An electric motor drives a small aircraft's pusher propeller from the end of a printed nylon mount, and something must join the two. With the shaft axis as datum, the mount has four brass M2 inserts flush with its flat seat, 12.3 mm from the axis at 0, 90, 180 and 270°. The motor has four M3 threads, 4.5 mm deep, on the diagonals: two 9.5 mm and two 8 mm from the axis, opposite ones alike. The motor gives 11 N of thrust and 0.15 N·m, and runs hot. Cooling air from the body must reach its windings through the middle of the mount. The motor's base is a 10 mm hub with four arms on the diagonals, open between them. The part lies in a round recess of 30.4 mm, which runs on behind the part, round the four 6.4 mm posts that hold the inserts, and its motor screws are put in from the mount's side. 100 a year.

Nylon creeps under a hot, clamped screw, so the joint should be metal on metal: the plate bears on the motor's base on one side and on the four brass inserts on the other.

The loads are small. 0.15 N·m over four screws at 12.3 mm is 3 N each. A flat 2 mm sheet of aluminium 5052-H32 is enough, laser-cut and tumbled to take off the burrs.

The outline is a square standing on its corner, with an M2 hole in each corner and the M3 holes along its sides. Its corners reach 14.9 mm from the axis, 0.3 mm inside the recess. A 9.4 mm square window lightens the plate and still leaves 1.7 mm of metal inside the nearest M3 holes, but it passes little air: the motor's hub and arms cover all but about 8 mm² of it. The air goes round the plate instead. Of the recess's 726 mm² the plate's outline covers 516 and the posts 15 more, which leaves some 190 mm² along the four sides. These gaps must stay open. The plate adds 2 mm under the motor, so an M3 × 6 screw enters its thread by 4 mm and does not bottom.

The model, in build123d:

```python
"""Motor plate. An open frame between motor and mount. It bears on the motor and on four brass inserts, so that no screw clamps nylon."""

import math
from build123d import *

MOTOR_PLATE_T = 2
PLATE_HOLES = [(12.3, 0), (0, 12.3), (-12.3, 0), (0, -12.3)]
MOTOR_HOLES = [(r * math.cos(math.radians(a)), r * math.sin(math.radians(a))) for r, a in ((9.5, 45), (8, 135), (9.5, 225), (8, 315))]  # 16 x 19 motor cross
CUT = Mode.SUBTRACT

with BuildPart() as plate:
    with BuildSketch():
        Polygon(*PLATE_HOLES, align=None)
        offset(amount=2.6)
        with Locations(MOTOR_HOLES):
            Circle(3.3)
        RectangleRounded(9.4, 9.4, 1.5, rotation=45, mode=CUT)
        with Locations(MOTOR_HOLES):
            Circle(3.2 / 2, mode=CUT)
        with Locations(PLATE_HOLES):
            Circle(2.2 / 2, mode=CUT)
    extrude(amount=MOTOR_PLATE_T)

result = plate.part
```
